Each leg of a laboratory trolley ends in a castor. This part closes the leg's lower end and holds the castor.
- The leg is mild steel box section, 40 x 40 mm with a 2 mm wall and 4 mm outer corner radius. Nothing may stand out beyond it.
- The castor has an M10 x 1.5 stem, 15 mm long, on the leg's axis. Its 30 mm flange seats against the underside.
- The loaded trolley weighs 216 kg. On an uneven floor two castors can carry it all, 108 kg each.
- The wheel's axle trails 25 mm from the stem, and swivels all round.
- A worn castor must be replaceable with a spanner.
- Yearly need: 400.

A plate as thin as the leg's 2 mm wall would give an M10 thread little more than one turn, so the castor needs a thicker seat. This plate is 10 mm thick and gives 6.7 turns. The stem's last 5 mm stand free inside the hollow leg.

The offset wheel also bends the plate: 1,060 N x 25 mm = 26.5 N·m. Across the hole, 30 mm of width remains, with a modulus of 30 x 10² / 6 = 500 mm³. Even if one section took it all, the stress would be 53 MPa, well below the 235 MPa yield.

The outline is the leg's own, 40 x 40 mm with 4 mm corners, so no edge catches a shoe. It is laser cut from mild steel S235, which welds to the leg, and is then drilled and tapped. The thread is masked when the trolley is powder coated, or the stem would not enter.

CAD program (OpenSCAD, mm):

```openscad
// Foot plate.

$fn = 96;

TUBE = 40;
TUBE_R = 4;
FOOT_T = 10;
HOLE_D = 10;
eps = 0.01;

module rounded_square(size, r) {
    offset(r) offset(delta = -r) square(size, center = true);
}

difference() {
    linear_extrude(FOOT_T) rounded_square(TUBE, TUBE_R);
    translate([0, 0, -eps]) cylinder(d = HOLE_D, h = FOOT_T + 2 * eps);
}
```
